Keep rain and dust out of an electrical compartment whose doorway, 570 x 219 mm with 4 mm corner radii, is covered by a flat door of 610 x 280 mm that closes to 4 mm from the wall. From the doorway's centre the door reaches 305 mm to each side, 142.5 mm up and 137.5 mm down. On its inner face it has screw heads 7.6 mm across, at ±220 and ±284 mm and 102.5 mm below centre, and hinge nuts whose lowest corners lie 127.5 mm above centre. One hand-turned latch has to squeeze the whole seal, and two seals a year are wanted.

A one-piece ring has no joints to leak, and laser-cutting it from closed-cell EPDM foam needs no die. Foam 6 mm thick is squeezed by a third in the 4 mm gap, which leaves some travel for a door that isn't quite flat.

The strip is only 10 mm wide, since every extra millimetre adds to the latch's work. Its inner edge stands 5 mm back from the doorway. At the doorway's edge itself it would run into the outer screw heads, which reach 288 mm from the middle; at 290 mm it clears them. The outer edge, 600 x 249 mm, stays 5 mm inside the door's sides and 3 mm below the hinge nuts. It is glued to the door.

The model, in CadQuery:

```python
"""Door gasket. The origin lies 152.5 mm below the doorway's centre."""

import cadquery as cq

DOORWAY_W, DOORWAY_Z = 570, (43, 262)
DOOR_FOAM = 6
DOOR_GASKET_W = 10
DOOR_GASKET_BACK = 5


def panel(width, z, r, more=0):
    """A rounded rectangle between two heights, grown by more all round."""
    return (
        cq.Sketch()
        .push([(0, sum(z) / 2)])
        .rect(width + 2 * more, z[1] - z[0] + 2 * more)
        .reset()
        .vertices()
        .fillet(r + more)
        .reset()
    )


def make_door_gasket():
    outer = panel(DOORWAY_W, DOORWAY_Z, 4, DOOR_GASKET_BACK + DOOR_GASKET_W)
    inner = panel(DOORWAY_W, DOORWAY_Z, 4, DOOR_GASKET_BACK)
    return (
        cq.Workplane("XY")
        .placeSketch(outer)
        .extrude(DOOR_FOAM)
        .cut(cq.Workplane("XY").placeSketch(inner).extrude(DOOR_FOAM))
    )


result = make_door_gasket()
```
